- Upright turning shaft that carries a small robot arm on its base. Wires run up its middle.
- Datum: axis, and the lower face of the lower bearing. Heights are upward.
- Bearings: two, bore 30 mm, at 0 to 7 and 28.7 to 35.7 mm. Only their inner rings, up to 33.8 mm across, may be touched.
- Above: the arm's foot, 62 x 19 mm, underside at 43 mm, with a 16 mm recess 3.5 mm deep. Two M5 bolts come down through it, 25.5 mm either side of the axis.
- Below: a gear is held against face 0 by four M3 screws on a 24 mm circle. It is centred by a 17.95 mm spigot, 3 mm high.
- A wire sleeve of 11.4 mm passes right through.
- Loads: 27 N m tilting, 8 N m turning.
- 25 a year.

All faces are round about one axis, so the part is turned. The 30 mm bearing seat and the 18 mm bore that centres the gear are cut in one holding, so the gear runs true.

The 30 mm seat ends in a 33 mm collar, 1 mm high. The collar rests on the upper inner ring only and lifts the flange clear of the fixed ring. The flange is 62 mm across to support the arm's foot, and a 15.95 mm spigot centres that foot.

The flange is 6.25 mm thick, so it offers each M5 bolt at most 1.25 diameters of thread, and two bolts hold the whole arm. That is the reason for 7075-T6.

The bore is 12 mm at the top for the wire sleeve and 18 mm below. The lower wall is then 6 mm thick, with the M3 threads in its middle. At 27 N m the 30/18 mm section sees 27,000/2,307 = 12 MPa.

CAD program (CadQuery, mm):

```python
"""Spindle. Heights are from the floor under the robot: the brief's 0, the lower face of the lower bearing, is at z = 188.01."""

import cadquery as cq

DECK_Z = 172
PILLAR_H = 15
MOUNT_T = 4.76
MOUNT_Z = DECK_Z + PILLAR_H
MOUNT_TOP = MOUNT_Z + MOUNT_T
A1_GEAR_PCD = 24
HOUSING_TOP = 222
HOUSING_FOOT = MOUNT_TOP - 2
F6806_FLANGE = (45, 1.75)
SPINDLE_FOOT, SPINDLE_TOP, SPINDLE_D, SPINDLE_BORE, SPINDLE_PILOT = HOUSING_FOOT - F6806_FLANGE[1], 231, 62, 12, 16
FOOT_BOLT = 25.5
PITCH = {2: 0.4, 2.5: 0.45, 3: 0.5, 4: 0.7, 5: 0.8}
EDGE = 0.4                            # lead-in chamfer


def tapped(d, face, to):
    """A blind thread, drilled three pitches deeper."""
    drill = round(d - PITCH[d], 2)
    end = to + 3 * PITCH[d]
    return (
        cq.Workplane("XZ")
        .polyline([(0, face), (d / 2, face), (d / 2, to), (drill / 2, to), (drill / 2, end), (0, end + 0.3 * drill)])
        .close()
        .revolve(360, (0, 0), (0, 1))
    )


SPINDLE_SEAT = HOUSING_TOP + F6806_FLANGE[1]
SPINDLE_PROFILE = [(18, SPINDLE_FOOT), (30, SPINDLE_FOOT), (30, SPINDLE_SEAT), (33, SPINDLE_SEAT), (33, SPINDLE_SEAT + 1), (SPINDLE_D, SPINDLE_SEAT + 1),
                   (SPINDLE_D, SPINDLE_TOP), (SPINDLE_PILOT - 0.05, SPINDLE_TOP), (SPINDLE_PILOT - 0.05, SPINDLE_TOP + 3), (SPINDLE_BORE, SPINDLE_TOP + 3),
                   (SPINDLE_BORE, SPINDLE_SEAT), (18, SPINDLE_SEAT - 3)]
FOOT_BOLTS = [(-FOOT_BOLT, 0), (FOOT_BOLT, 0)]

spindle = (
    cq.Workplane("XZ")
    .polyline([(d / 2, z) for d, z in SPINDLE_PROFILE])
    .close()
    .revolve(360, (0, 0), (0, 1))
)
spindle = spindle.faces("<Z").edges().chamfer(0.3)
spindle = spindle.edges("%CIRCLE").edges(cq.selectors.RadiusNthSelector(-1)).chamfer(EDGE)
spindle = spindle.faces(">Z").edges(cq.selectors.RadiusNthSelector(-1)).chamfer(EDGE)

foot_bolts = (
    cq.Workplane("XY", origin=(0, 0, SPINDLE_SEAT + 1))
    .pushPoints(FOOT_BOLTS)
    .circle(5 / 2)
    .extrude(SPINDLE_TOP - SPINDLE_SEAT - 1)
)
gear_screws = (
    cq.Workplane("XY")
    .polarArray(A1_GEAR_PCD / 2, 45, 360, 4)
    .eachpoint(tapped(3, SPINDLE_FOOT, SPINDLE_FOOT + 8).val(), True)
)

result = spindle.cut(foot_bolts).cut(gear_screws)
```
